Thin plastic covers close both ends of a vehicle, and each is held at four points by screws from outside. This part stands behind one pair of screws. Yearly need: 800.

Origin on the base plate's upper face, below the cover's inner face, midway between the two screws. x points into the vehicle, y runs along the cover.

- Cover screws: M5, at y = ±66.5, z = 28, driven along x. Nobody can reach behind them once the cover is on.
- Base plate: steel, with M5 threads at (16, -40) and (16, 20), the same at all four places.
- Load: a 200 N pull on the cover at screw height.
- Dry hall; covers come off for service.

The screws need fixed threads behind the cover, and the base plate offers threads in a level face. A bent angle joins the two. It is laser-cut from 2 mm DC01, bent once and zinc plated.

The angle is 160 mm long, so one piece carries both screws and keeps their spacing. Two 6.4 mm holes take clinch nuts, because 2 mm of sheet is too thin for an M5 thread and no spanner gets behind. The upright is 44 mm high, which leaves 16 mm of sheet above the nuts' centres.

The foot is 26 mm deep, with two 5.5 mm holes over the base plate's threads. A 200 N pull bends the upright with 200 × 28 = 5600 N mm, and a section of 160 x 2 mm takes this at 52 MPa. The hole pattern is the same at all four places, so no left and right versions are needed.

The model, in FreeCAD:

```python
"""Cover bracket."""

import math

import FreeCAD as App
import Part
from FreeCAD import Vector

SIDES = (-1, 1)
CLEAR = {3: 3.4, 4: 4.5, 5: 5.5, 6: 6.6, 8: 9, 10: 11}
CLINCH_HOLE = 6.4
SKIRT_Z = 30
POCKET_XS = (-243, -110, 110, 243)
COVER_SCREW_Z = 66
SHEET, BEND_R = 2, 2
BASE_T = 8
FLOOR = SKIRT_Z + BASE_T
BRACKET_X, BRACKET_L, BRACKET_TOP, BRACKET_FOOT, BRACKET_SCREWS = (POCKET_XS[2] + POCKET_XS[3]) / 2, 160, 82, 26, (-40, 20)
BRACKET_SCREW_IN = 16


def folded(height, foot, y, t=SHEET):
    """The section in XZ of sheet that is bent."""
    c = BEND_R + t  # the centre of the bend, in x and z

    def bend(start, r, end):
        m = c - r * math.sqrt(0.5)
        return Part.Arc(start, Vector(m, y, m), end)

    top_out, top_in = Vector(0, y, height), Vector(t, y, height)
    foot_out, foot_in = Vector(foot, y, 0), Vector(foot, y, t)
    wall_out, wall_in = Vector(0, y, c), Vector(t, y, c)
    floor_out, floor_in = Vector(c, y, 0), Vector(c, y, t)
    curves = [
        Part.LineSegment(top_out, wall_out),
        bend(wall_out, BEND_R + t, floor_out),
        Part.LineSegment(floor_out, foot_out),
        Part.LineSegment(foot_out, foot_in),
        Part.LineSegment(foot_in, floor_in),
        bend(floor_in, BEND_R, wall_in),
        Part.LineSegment(wall_in, top_in),
        Part.LineSegment(top_in, top_out),
    ]
    return Part.Face(Part.Wire([curve.toShape() for curve in curves]))


def holes(points, d, normal):
    """Cutters for holes at points of a plane: right through."""
    return [Part.makeCylinder(d / 2, 60, p - normal * 30, normal) for p in points]


BRACKET_NUTS = [Vector(0, s * (POCKET_XS[3] - BRACKET_X), COVER_SCREW_Z - FLOOR) for s in SIDES]
BRACKET_HOLES = [Vector(BRACKET_SCREW_IN, y, 0) for y in BRACKET_SCREWS]

bracket = folded(BRACKET_TOP - FLOOR, BRACKET_FOOT, -BRACKET_L / 2).extrude(Vector(0, BRACKET_L, 0))
result = bracket.cut(holes(BRACKET_NUTS, CLINCH_HOLE, Vector(1, 0, 0)) + holes(BRACKET_HOLES, CLEAR[5], Vector(0, 0, 1)))

Part.show(result)
```
